This is the flexing element of a prosthetic thumb's outer joint; it also springs the thumb open again. It joins two rigid segments whose faces lie 0.7 mm either side of the axis, and bends 45° at each pinch. It must give way well before the thumb's root joint, which takes about 3 N mm a degree. Both segments have closed sides, so it can only enter lengthwise, into seats cut to suit that may be 12 mm deep and 14 mm wide; their mouths flare over the first 2.1 mm behind each face, so that the element can bend there too. It need never come out. A 25 N push backward on the tip, 17 mm from the axis, bears on a stop 6.3 mm away and pulls the element with about 70 N. Forty are needed a year, scaled to each wearer.

To bend first, the web is 2 mm thick against the root's 3.6 mm: at the same 12 mm width and free length it has about a sixth of the stiffness. The 70 N pull gives 70 / 24 = 2.9 MPa. Over some 5.6 mm of free length, 45° strains its skin by about 14%, which polyurethane rubber of 85 Shore A takes.

Lengthwise entry rules out a thick bulb. Both ends are therefore alike: barbs starting 5.5 mm from the axis, then a taper to a blunt end at 11 mm. The barbs stand out only 0.25 mm, an eighth of the web, because a soft web has to push them in wet with glue and would fold behind anything higher. The glue carries the pull, at about 0.3 MPa over the buried surface.

A constant outline lets me cut it by water jet from 12 mm sheet, with no tooling; a laser would char and taper rubber this thick, and give off poisonous fumes. For a hand of another scale the outline is scaled, and the sheet must be 12 mm times that scale, or thicker and trimmed to it.

CAD program (CadQuery, mm):

```python
"""Thumb end hinge."""

import cadquery as cq

WEB, WIDTH = 2, 12  # thickness, width
BARB_AT, BARB_LAND, BARB_END, BARB_POINT = 5.5, 1, 11, 0.4
BARB_HIGH = 1 / 8  # of the web's thickness: so low that the web pushes it in, wet with glue, without folding


def barb_end():
    """Half of a thumb's hinge, from its axis to its barbed point."""
    half, high = WEB / 2, BARB_HIGH * WEB
    side = [(0, half), (BARB_AT, half), (BARB_AT, half + high), (BARB_AT + BARB_LAND, half + high), (BARB_END, half - BARB_POINT)]
    return (
        cq.Workplane("XZ")
        .polyline([(x, -z) for x, z in side] + side[::-1])
        .close()
        .extrude(WIDTH / 2, both=True)
    )


def hinge_strip():
    """A web between two barbed ends."""
    return barb_end().mirror("YZ", union=True).clean()


result = hinge_strip()
```
